Above a refrigerator's door, a front hides the machine space and carries the controls. Datum: the cabinet's middle, at roof height, on the plane that the door seals against; y to the rear.

- It continues the door: 787 mm wide, front face at y = -72, up to 277 mm.
- It folds up 180 degrees for cleaning, about an axis at y = 0, 279.5 mm high. Two bought hinges at x = ±327 have leaves 50 mm long with three M3 holes. One hand must lift it, so 5 kg at most with its fittings.
- One M4 screw from below holds it shut, at x = 0, y = -30, on a catch whose top is 2 mm up.
- A display unit snaps into an 86 mm square opening, centred 71 mm up.
- A lock with a 16 mm barrel and 13.5 mm flats sits 18 mm up at x = -330, or at +330 if the door is rehung. A 19 mm door switch faces down at x = ±260, y = -55.
- The door's pivot bracket rises 6 mm above the roof, and its bolt 20 mm, beyond x = ±315 in front of y = -15.
- Wiped wet; in full view. 1,500 a year.

A moulded front of this size would need a large tool for 1,500 pieces a year. Folded steel needs none and can match a painted door. I use 1 mm DC01, laser-cut, folded and powder-coated white. The blank is about 0.34 m², so it weighs 2.7 kg and leaves room for the fittings.

The front is 275 mm high, which leaves 2 mm above the roof. Its two upright edges are rolled to a 10 mm inside radius, and the sides run back almost to the cabinet. The top flange reaches back to the hinges and takes their screws.

The lower flange carries the clinch nut for the single screw and the openings for the door switch. It ends at x = ±310, short of the lock and the pivot bracket.

Lock and switch have openings on both sides, so a rehung door needs no new front; a cap fills the unused lock hole. The flats in the lock holes keep the barrel from turning with the key.

CAD program (CadQuery, mm):

```python
"""Fascia. z is measured from the floor; the roof is at z = 1853."""

import cadquery as cq

WIDTH = 787
DOOR_T, DOOR_GAP = 60, 12
HALF, FRONT = WIDTH / 2, -DOOR_T - DOOR_GAP
TOP = 2130
SHEET = 1
EDGE_R = 10
CLINCH = {4: 5.4, 6: 8.7}
HINGES_X = 327
KNUCKLE = 5
LEAF_CLEAR = 3.8
LEAF_HOLES = [(-17, 9.9), (0, 12.9), (17, 9.9)]
FASCIA_Z = 1855
DISPLAY_Z = 1924
DISPLAY_HOLE = 86
LOCK_X, LOCK_Z = 330, 1871
LOCK_D = 16
LOCK_FLAT = 13.5
CATCH_Y = -30
REED_AT = (-260, -55)
REED_D = 19
SIDES = (-1, 1)


def leaf_screws(side):
    return [(s * HINGES_X + x, side * y) for s in SIDES for x, y in LEAF_HOLES]


def lock_cutter(play):
    plane = cq.Workplane("XZ", origin=(0, FRONT, LOCK_Z))
    flats = plane.rect(LOCK_FLAT + play, 2 * LOCK_D).extrude(-SHEET)
    return plane.circle((LOCK_D + play) / 2).extrude(-SHEET).intersect(flats)


middle = (FASCIA_Z + TOP) / 2
side_bend = EDGE_R + SHEET  # outside radii of the bends
flange_bend = 2 * SHEET

front = (
    cq.Workplane("XY", origin=(0, 0, middle))
    .moveTo(-HALF, -1)
    .lineTo(-HALF, FRONT + side_bend)
    .tangentArcPoint((-HALF + side_bend, FRONT), relative=False)
    .lineTo(HALF - side_bend, FRONT)
    .tangentArcPoint((HALF, FRONT + side_bend), relative=False)
    .lineTo(HALF, -1)
    .lineTo(HALF - SHEET, -1)
    .lineTo(HALF - SHEET, FRONT + side_bend)
    .tangentArcPoint((HALF - side_bend, FRONT + SHEET), relative=False)
    .lineTo(-HALF + side_bend, FRONT + SHEET)
    .tangentArcPoint((-HALF + SHEET, FRONT + side_bend), relative=False)
    .lineTo(-HALF + SHEET, -1)
    .close()
    .extrude(TOP - middle - 2 * SHEET, both=True)
)

upper_flange = (
    cq.Workplane("YZ")
    .moveTo(-KNUCKLE / 2, TOP)
    .lineTo(FRONT + flange_bend, TOP)
    .tangentArcPoint((FRONT, TOP - flange_bend), relative=False)
    .lineTo(FRONT, middle)
    .lineTo(FRONT + SHEET, middle)
    .lineTo(FRONT + SHEET, TOP - flange_bend)
    .tangentArcPoint((FRONT + flange_bend, TOP - SHEET), relative=False)
    .lineTo(-KNUCKLE / 2, TOP - SHEET)
    .close()
    .extrude(HALF - EDGE_R - SHEET, both=True)
)

# the lower flange ends short of the lock and the door's hinge
lower_flange = (
    cq.Workplane("YZ")
    .moveTo(FRONT, middle)
    .lineTo(FRONT, FASCIA_Z + flange_bend)
    .tangentArcPoint((FRONT + flange_bend, FASCIA_Z), relative=False)
    .lineTo(CATCH_Y + 12, FASCIA_Z)
    .lineTo(CATCH_Y + 12, FASCIA_Z + SHEET)
    .lineTo(FRONT + flange_bend, FASCIA_Z + SHEET)
    .tangentArcPoint((FRONT + SHEET, FASCIA_Z + flange_bend), relative=False)
    .lineTo(FRONT + SHEET, middle)
    .close()
    .extrude(LOCK_X - 20, both=True)
)

part = front.union(upper_flange).union(lower_flange)

display = (
    cq.Workplane("XZ", origin=(0, FRONT, DISPLAY_Z))
    .rect(DISPLAY_HOLE, DISPLAY_HOLE)
    .extrude(-SHEET)
    .edges("|Y")
    .fillet(2)
)
part = part.cut(display)
for side in SIDES:
    part = part.cut(lock_cutter(0.4).translate((side * LOCK_X, 0, 0)))

part = part.cut(
    cq.Workplane("XY", origin=(0, 0, TOP))
    .pushPoints(leaf_screws(-1))
    .circle(LEAF_CLEAR / 2)
    .extrude(-SHEET)
)

part = part.cut(
    cq.Workplane("XY", origin=(0, CATCH_Y, FASCIA_Z))
    .circle(CLINCH[4] / 2)
    .extrude(SHEET)
)
part = part.cut(
    cq.Workplane("XY", origin=(0, 0, FASCIA_Z))
    .pushPoints([(side * REED_AT[0], REED_AT[1]) for side in SIDES])  # the switch goes on the lock's side
    .circle(REED_D / 2 + 0.1)
    .extrude(SHEET)
)

result = part
```
